Please close the outer end of the steering pivots on our container carrier's axles.

The pivot's arm has a flat outer face, which is the datum, with a 135 mm bore and a rounded end of 115 mm radius about the pivot. Four M12 threads, 24 mm deep, lie on a circle of 170 mm, at 45° to the axle. The pin's end stands 8 mm below the datum, and the bearing bush ends 6 mm below it.

On upper pivots an M18 x 1 angle sensor, 21 mm long under its lock nut, must look at a magnet in the middle of the pin from 3 mm away. Lower pivots need the same opening plugged. Every pivot is greased here through an M10 x 1 nipple. Expect spray, salt and pressure washers. 640 a year; upper and lower should be one part.

One round cover serves both pivots: a central M18 x 1 thread takes the sensor above and a plug below. It is turned from a sawn slug of C45, drilled, tapped and painted.

The disc is 200 mm across, which covers the bolt circle and stays inside the arm's rounded end. A spigot of 134.8 mm enters the bore by 3 mm and centres the cap, so the sensor looks at the middle of the magnet.

The thickness of 16 mm follows from the sensor. Its 21 mm reach from the outer face to 5 mm below the arm's face, and the pin's end lies 8 mm below, which leaves the 3 mm asked for. The spigot ends 3 mm above the bush, so grease can spread to it.

The nipple's thread lies 50 mm from the middle: inside the bore, so the grease arrives over the pin, and clear of the sensor's nut. Four holes of 13.5 mm take the M12 bolts.

Between dry flat faces, a pressure washer would drive water to the bush. Each cap is therefore bolted down on a closed bead of flange sealant, laid between the spigot and the bolt holes, and the sensor, plug and nipple go in with sealing thread locker. A cap that has been taken off is cleaned and gets a fresh bead. The cap's underside and threads are masked from the paint.

The part in CadQuery (millimetres):

```python
"""Kingpin cap."""

import cadquery as cq

KING_BUSH_D = 135
CAP_D = 200
CAP_T = 16
CAP_SPIGOT = 3
CAP_PCD = 170
NIPPLE_AT = (0, 50)
CLEAR = {3: 3.4, 4: 4.5, 5: 5.5, 6: 6.6, 8: 9, 10: 11, 12: 13.5, 14: 15, 16: 17.5, 20: 22, 24: 26}

r, spigot = CAP_D / 2, KING_BUSH_D / 2 - 0.1

cap = (
    cq.Workplane("XZ")
    .polyline([(0, -CAP_SPIGOT), (spigot - 0.5, -CAP_SPIGOT), (spigot, 0.5 - CAP_SPIGOT), (spigot, 0), (r, 0), (r, CAP_T - 1), (r - 1, CAP_T), (0, CAP_T)])
    .close()
    .revolve(360, (0, 0), (0, 1))
)

# the bead of flange sealant runs inside them
cap_holes = cq.Workplane("XY").polarArray(CAP_PCD / 2, 45, 360, 4).circle(CLEAR[12] / 2).extrude(CAP_T)
bore = cq.Workplane("XY", origin=(0, 0, -CAP_SPIGOT)).circle(18 / 2).extrude(CAP_T + CAP_SPIGOT)
nipple = cq.Workplane("XY", origin=(*NIPPLE_AT, -CAP_SPIGOT)).circle(10 / 2).extrude(CAP_T + CAP_SPIGOT)

result = cap.cut(cap_holes).cut(bore).cut(nipple)
```
